- Bends a finger's middle joint together with its knuckle, from inside the finger.
- Datum: knuckle axis, Z along the straight finger, back of the hand +Y; mm.
- The middle joint's axis is at z = 28.
- Lower pin, fixed in the palm: 1.5 diameter at y = 2.01, z = 2.49.
- Upper pin, fixed in the end segment: 1.5 diameter at y = −2.92, z = 29.30 when straight, 3.2 from the middle joint's axis.
- Both joints bend 75°. Pins are hardened steel and run dry.
- Slits in both segments are 1.5 wide; the tunnel between them is about 4 deep at mid-length.
- A visitor's 5 N on the finger pad puts up to 50 N through it, in pull or push.
- 10 a year.

With the finger straight the two pins are 27.27 mm apart, so that is the distance between holes.

I cut it from 1 mm phosphor bronze sheet, which leaves 0.25 mm a side in the slits and runs on hardened pins without oil. A printed plastic link this thin would stretch and buckle, and the two joints would no longer bend together. The laser cuts the outline; the holes are drilled for a round, clean bearing. They are 1.6 mm and no more: the link pulls only 2.6 mm from the middle joint's axis, so 0.1 mm of play in each hole already lets the fingertip, 34 mm beyond that joint, rock by 0.2 × 34 / 2.6 = 2.6 mm.

The eyes are 3.3 mm across and leave 1.7 mm² beside the hole: 50 N gives 29 MPa. The bar between them is 2 mm wide. Pushed, it would buckle sideways at π² × 110,000 × 0.167 / 27.27² = 240 N, nearly five times the load. Fillets of 1.5 mm blend bar and eyes.

The part in build123d (millimetres):

```python
"""Long link, drawn flat: the lower pin's hole is at the origin, the upper pin's along +X, and the thickness runs up Z."""

from math import cos, dist, radians, sin
from build123d import *

FINGERS = {"index": (-23.5, 24, "full", 0), "middle": (-7.5, 28, "full", 16), "ring": (8.5, 24, "full", 16), "little": (22, 20, "slim", 0)}
CRANK, CRANK_KNUCKLE, CRANK_MIDDLE = 3.2, 51, 156  # the link's pins round the two joints
LINK_T = 1
LINK_W = 2
LINK_EYE = 3.3
LINK_HOLE = 1.6
LINK_BLEND = 1.5


def polar(radius, angle):
    return radius * cos(radians(angle)), radius * sin(radians(angle))


LINK_FOOT, LINK_HEAD = polar(CRANK, CRANK_KNUCKLE), polar(CRANK, CRANK_MIDDLE)


def link_length(length):
    return round(dist(LINK_FOOT, (LINK_HEAD[0], length + LINK_HEAD[1])), 2)


length = FINGERS["middle"][1]

span = link_length(length)
with BuildPart() as link:
    with BuildSketch() as blank:
        Rectangle(span, LINK_W, align=(Align.MIN, Align.CENTER))
        with Locations((0, 0), (span, 0)):
            Circle(LINK_EYE / 2)
        fillet([v for v in blank.vertices() if abs(abs(v.Y) - LINK_W / 2) < 0.01], LINK_BLEND)
        with Locations((0, 0), (span, 0)):
            Circle(LINK_HOLE / 2, mode=Mode.SUBTRACT)
    extrude(amount=LINK_T)

result = link.part
```
